Each middle wheel of our delivery robot needs a bearing carrier on the outer face of its suspension arm. That makes 120 a year. Distances run outward along the axle from the robot's middle plane.

The arm's face is at 220, with a round recess 58 mm across and 2 mm deep, where the carrier is bedded in flange sealant. M4 screws come through the arm's floor from inside, four on a 50 mm circle. The wheel shaft runs in two 6004 bearings (20 x 42 x 12), whose inner ends are at 218.5 and 236. A 25 x 42 x 7 lip seal finishes at 256, just inside the turning wheel, which starts at 257.

The tyre's middle is at 275. On a slab edge one wheel can take 550 N. The arm holds a greased chain, whose sprocket sits on the same shaft and pulls it along the arm with up to 975 N, at 197. Outside there is road spray.

Everything here is round about one axis, so I turn it from 6061 bar and anodise it against the spray.

The bearings must line up with each other. Both seats are 41.99 mm, for a light press, with a 37 mm rib between them from 230.5 to 236. Each outer ring stops against that rib, and the outer seat runs on to 256 to take the seal as well.

The load hangs outside both bearings. With centres at 224.5 and 242, the outer one carries 550 x 50.5 / 17.5 = 1.6 kN. The chain pulls on the other side of them, and puts 975 x 45 / 17.5 = 2.5 kN on the inner one. Both loads at once, at right angles, give 2.2 kN on the outer bearing and 2.7 kN on the inner, so I want a thick wall. A 58 mm outside leaves 8 mm round the seats and drops into the arm's recess, which centres it.

That wall also has room for the four M4 threads, 12 mm deep from the inner end, with 2 mm of metal on each side. The 550 N acts 55 mm from the arm's face, a 30 N m tilt that puts about 350 N on the worst screw. The chain adds 975 N x 23 mm = 22 N m at right angles to that, which makes it about 400 N.

The model, in CadQuery:

```python
"""Wheel housing."""

import cadquery as cq

PRESS = 0.01
EDGE = 0.5
PITCH = {3: 0.5, 4: 0.7, 5: 0.8, 6: 1, 8: 1.25}
TAP_DRILL, TAP_ROOM = {3: 2.5, 4: 3.3, 5: 4.2, 6: 5, 8: 6.8}, 4  # the drill goes so many pitches deeper than the thread
EDGE_THREAD = 12
BEARING_OD = 42
BEARING_W = 12
OUTER_BEARING_Y = 236
INNER_BEARING_Y = 218.5
HOUSING_D, HOUSING_Y0, HOUSING_Y1, HOUSING_SCREW_R = 58, 218, 256, 25

SEAT_BORE = BEARING_OD - PRESS

outer_r = (HOUSING_D - 0.05) / 2
seat_r = SEAT_BORE / 2
shoulder_r = 37 / 2
shoulder_y = INNER_BEARING_Y + BEARING_W

# (radius, z), with a lead-in on each outer corner
profile = [
    (outer_r - EDGE, HOUSING_Y0),
    (outer_r, HOUSING_Y0 + EDGE),
    (outer_r, HOUSING_Y1 - EDGE),
    (outer_r - EDGE, HOUSING_Y1),
    (seat_r + EDGE, HOUSING_Y1),
    (seat_r, HOUSING_Y1 - EDGE),
    (seat_r, OUTER_BEARING_Y),
    (shoulder_r + EDGE, OUTER_BEARING_Y),
    (shoulder_r, OUTER_BEARING_Y - EDGE),
    (shoulder_r, shoulder_y + EDGE),
    (shoulder_r + EDGE, shoulder_y),
    (seat_r, shoulder_y),
    (seat_r, HOUSING_Y0 + EDGE),
    (seat_r + EDGE, HOUSING_Y0),
]


def screw_holes(d, depth):
    return (
        cq.Workplane("XY", origin=(0, 0, HOUSING_Y0))
        .polarArray(HOUSING_SCREW_R, 0, 360, 4)
        .circle(d / 2)
        .extrude(depth)
    )


housing = (
    cq.Workplane("XZ")
    .polyline(profile)
    .close()
    .revolve(360, (0, 0, 0), (0, 1, 0))
    .cut(screw_holes(4, EDGE_THREAD))
    .cut(screw_holes(TAP_DRILL[4], EDGE_THREAD + TAP_ROOM * PITCH[4]))
)

result = housing
```
